Job: close the back of a reception robot's hips and give access to its stop and start buttons. Heights are above the floor, widths from the centre line.

Requirements:
- It meets the front half on the robot's middle plane, with the same oval outline.
- Below, a knee ring has its shoulder at 408 mm; its spigot, 196 mm wide and reaching 95 mm back, rises inside the hips to 419 mm. The hips may shift by 2 mm.
- Above, the waist, 192 mm wide at 772 mm, runs out through the top.
- A frame bonded inside holds the buttons in round cups: 53 mm inside at height 645, 26 mm at 592, both central. It also takes the closing screws, with 8 mm heads, driven from behind at ±86/465 and ±102/665 mm.
- The frame takes the force on the buttons.
- People brush and lean against it. Build rate: 60 a year.

This is a large, smooth, half-oval shell with no load of its own, so it is one ABS sheet drawn over a buck, with a 2.5 mm wall. Parted on the middle plane, where the hips are widest, it comes off backward without an undercut.

The lower edge is at 412 mm, 4 mm above the ring's shoulder, so a 2 mm shift never makes them touch. It still laps the spigot by 7 mm, which hides the gap. The hips swell to 278 mm at 660 mm and draw in again to about 204 mm at the top edge, 781 mm, close round the waist.

The router trims the edges and cuts six holes. Two match the button cups, 53 and 26 mm, and leave the buttons in the frame within reach. Four of 10 mm let the 8 mm screw heads and their driver through. The seam edge stands back 0.1 mm. Then the shell is sprayed white.

CAD program (CadQuery, mm):

```python
"""Hip back."""

import math
import cadquery as cq

WALL = 2.5
SEAM = 0.1  # each half shell stands back so far from its parting
FAR = 600  # reach of cutting bodies
KNEE_TOP = 412
HIP_TOP = 781  # the rows run on past both edges, as the buck does
HIP = ((400, 104, -98, 99, 2.2), (KNEE_TOP, 107, -99, 100, 2.2), (460, 117, -102, 104, 2.2), (520, 128, -106, 109, 2.3), (590, 136, -109, 114, 2.3), (660, 139, -110, 117, 2.3),
       (715, 134, -107, 113, 2.3), (758, 118, -100, 103, 2.3), (HIP_TOP, 102, -94, 94, 2.3), (792, 93, -91, 89, 2.3))
STOP_Z = 645
START_Z = 592
HIP_SCREWS = ((86, 465), (102, 665))


def both(spots):
    return [(way * x, *rest) for x, *rest in spots for way in (1, -1)]


def oval(half, front, back, power):
    """The +x half of a full oval, from front to back."""
    mid = 0 if back > -front / 2 else (front + back) / 2 * (1 + 2 * back / front)
    turns = [math.pi * (k / 240 - 0.5) for k in range(241)]
    return [cq.Vector(half * abs(math.cos(t)) ** (2 / power), mid + ((back if t > 0 else front) - mid) * abs(math.sin(t)) ** (2 / power)) for t in turns]


def spaced(half, count=14):
    """Points all round an outline, closer where it turns."""
    legs = [b - a for a, b in zip(half, half[1:])]
    whole = sum(leg.Length for leg in legs)
    run = [0]
    for a, b in zip([legs[0], *legs], legs):
        run.append(run[-1] + 2 * b.Length / whole + a.getAngle(b) / math.pi)
    points = [half[0]]
    for k in range(1, count):
        s = run[-1] * k / count
        i = max(j for j, r in enumerate(run) if r <= s)
        points.append(half[i] + legs[i] * ((s - run[i]) / (run[i + 1] - run[i])))
    points.append(half[-1])
    return points + [cq.Vector(-p.x, p.y) for p in points[-2:0:-1]]


def even(rows, count):
    """Rows at even steps, on curves that pass through the given ones and never overshoot them."""
    steps = [math.hypot(b[0] - a[0], max(abs(v - u) for u, v in zip(a[1:4], b[1:4]))) for a, b in zip(rows, rows[1:])]
    rates = [[(v - u) / h for u, v in zip(a, b)] for a, b, h in zip(rows, rows[1:], steps)]
    slopes = [rates[0], *([2 * p * q / (p + q) if p * q > 0 else 0 for p, q in zip(a, b)] for a, b in zip(rates, rates[1:])), rates[-1]]
    out = []
    for i in range(count):
        s, k = i * sum(steps) / (count - 1), 0
        while k < len(steps) - 1 and s > steps[k]:
            s, k = s - steps[k], k + 1
        t, h = s / steps[k], steps[k]
        out.append([(1 + 2 * t) * (1 - t) ** 2 * a + t * (1 - t) ** 2 * h * p + t * t * (3 - 2 * t) * b + t * t * (t - 1) * h * q
                    for a, b, p, q in zip(rows[k], rows[k + 1], slopes[k], slopes[k + 1])])
    return out


def skin(rows, wall=0.0):
    """A smooth solid through rows; with wall, the room inside it, which runs past the ends."""
    levels = even(rows, min(2 * len(rows), 20))
    rings = [spaced(oval(*row[1:])) for row in levels]
    wires = []
    for k, ring in enumerate(rings):
        low, high = max(k - 1, 0), min(k + 1, len(rings) - 1)
        outs = [(b - a).cross(cq.Vector(0, 0, 1)).normalized() for a, b in zip([ring[-1], *ring], [*ring[1:], ring[0]])]
        slopes = [(b - a).dot(n) / (levels[high][0] - levels[low][0]) for a, b, n in zip(rings[low], rings[high], outs)]
        rise = wall * sum(s / math.hypot(1, s) for s in slopes) / len(slopes)
        if wall and k == 0:
            rise = -wall / 3
        if wall and k == len(rings) - 1:
            rise = wall / 3
        points = [p - n * (wall * math.hypot(1, s) - rise * s) + cq.Vector(0, 0, levels[k][0] + rise) for p, n, s in zip(ring, outs, slopes)]
        start = len(points) * 5 // 8  # the surface closes clear of every seam
        edge = cq.Edge.makeSpline(points[start:] + points[:start], periodic=True, parameters=list(range(len(points) + 1)))
        wires.append(cq.Wire.assembleEdges([edge]))
    return cq.Workplane(obj=cq.Solid.makeLoft(wires))


DRIVER_WAY = 10  # in the back shells, over each closing screw
STOP_WELL, START_WELL = 53, 26

window = (
    cq.Workplane("XY")
    .box(2 * FAR, FAR - SEAM, HIP_TOP - KNEE_TOP, centered=(True, False, False))
    .translate((0, SEAM, KNEE_TOP))
)

holes = (
    cq.Workplane("XZ")
    .pushPoints([(0, STOP_Z)]).circle(STOP_WELL / 2)
    .pushPoints([(0, START_Z)]).circle(START_WELL / 2)
    .pushPoints(both(HIP_SCREWS)).circle(DRIVER_WAY / 2)
    .extrude(-FAR)
)

result = window.intersect(skin(HIP)).cut(skin(HIP, WALL)).cut(holes)
```
